- A switchboard cradle must accept only a circuit breaker of its own rating. This part, one on each side, stops any other.
- Datum: inner face of the cradle's side plate; y runs back from the cradle's front, z up from its shelf.
- The side plate has a 6.6 mm hole at y 74, z 268.5.
- The right breaker has a 10 mm key pin at z 251, whose tip stands 10 mm off the side plate. It moves along y: 54 disconnected, 70 in test, 100 connected.
- Breakers of other ratings have this pin 8 to 20 mm higher. They must be stopped before the test position.
- Racking force is 1000 N, but a breaker that is stopped takes the hand's full force on the crank: 5 kN on the racking screw. Through the sectors' 20 mm radius and the cranks' lever, 32 mm at that point, this gives 5 × 20 / 32 = 3.1 kN, so 1550 N along y on each side.
- Room: 19 mm from the side plate inward; above z 282 an earth pad passes.
- Dry indoor air. 2,400 a year.

The right pin must pass freely and a higher one must hit solid metal. So this is a 14 mm thick block with a groove along the pin's path: 12 mm high for the 10 mm pin and 5 mm deep, which leaves 1 mm at the tip.

Above the groove stand 20 mm of solid steel, enough to face every wrong pin. The block's front lies at y 66. A wrong pin, whose rear edge starts at y 59, is stopped after 7 mm; the test position would be 16 mm in.

Two M6 threads hold the block. The first lies in the solid part. The lowest wrong pin is round and touches at the height of its axis, z 259, which is 9.5 mm below this thread: 1550 × 0.0095 = 14.7 N m to turn the block.

One screw doesn't hold that. With 9 kN of clamping force, friction 0.15 and a mean radius of 6 mm it resists 8 N m, so on this screw alone the block can turn. Even then no wrong breaker gets in: there is solid steel for 8 mm all round the screw's axis, so a 10 mm pin comes no nearer to that axis than 13 mm, and the lowest wrong one stops at y 74 − √(13² − 9.5²) = 65, short of the test position at y 70. But the groove then stands askew, and the right pin no longer passes freely. So the second thread lies at y 74, z 251, behind the groove, and the side plate's designer is asked for a 6.6 mm hole there in each plate. An M6 × 12 through the 4 mm plate ends 1 mm short of the groove. The block then can't turn by more than the play in the plate's holes, which moves the groove's ends by 0.3 mm of the 1 mm above and below the pin, and neither screw carries more than 1.8 kN, 90 MPa in shear.

The groove runs right through and the block is symmetrical front to back, so one piece fits both sides. It is sawn from bright S235 bar, grooved, tapped and blackened.

CAD program (OpenSCAD, mm):

```openscad
// Key block. Its groove passes only the key pin of a breaker of this rating

$fn = 96;

KEY_SCREW = [74, 268.5];  // y, z
KEY_PIN = [100, 251];     // y, z
SECOND_SCREW = [KEY_SCREW[0], KEY_PIN[1]];  // behind the groove; keeps the block from turning

key_x = [-14, 0];
key_z = [240, 277];
key_width = 16;
groove_floor = -9;
groove_width = 12;
screw_hole_d = 6;
eps = 0.1;

module block(x, y, z) {
    translate([x[0], y[0], z[0]])
        cube([x[1] - x[0], y[1] - y[0], z[1] - z[0]]);
}

function about(middle, size) = [middle - size / 2, middle + size / 2];

difference() {
    block(key_x, about(KEY_SCREW[0], key_width), key_z);

    // Groove for the key pin
    block([key_x[0] - eps, groove_floor],
          about(KEY_SCREW[0], key_width + 2 * eps),
          about(KEY_PIN[1], groove_width));

    // Screw holes
    for (screw = [KEY_SCREW, SECOND_SCREW])
        translate([key_x[0] - eps, screw[0], screw[1]])
            rotate([90, 0, 90])
                cylinder(d = screw_hole_d, h = key_x[1] - key_x[0] + 2 * eps);
}
```
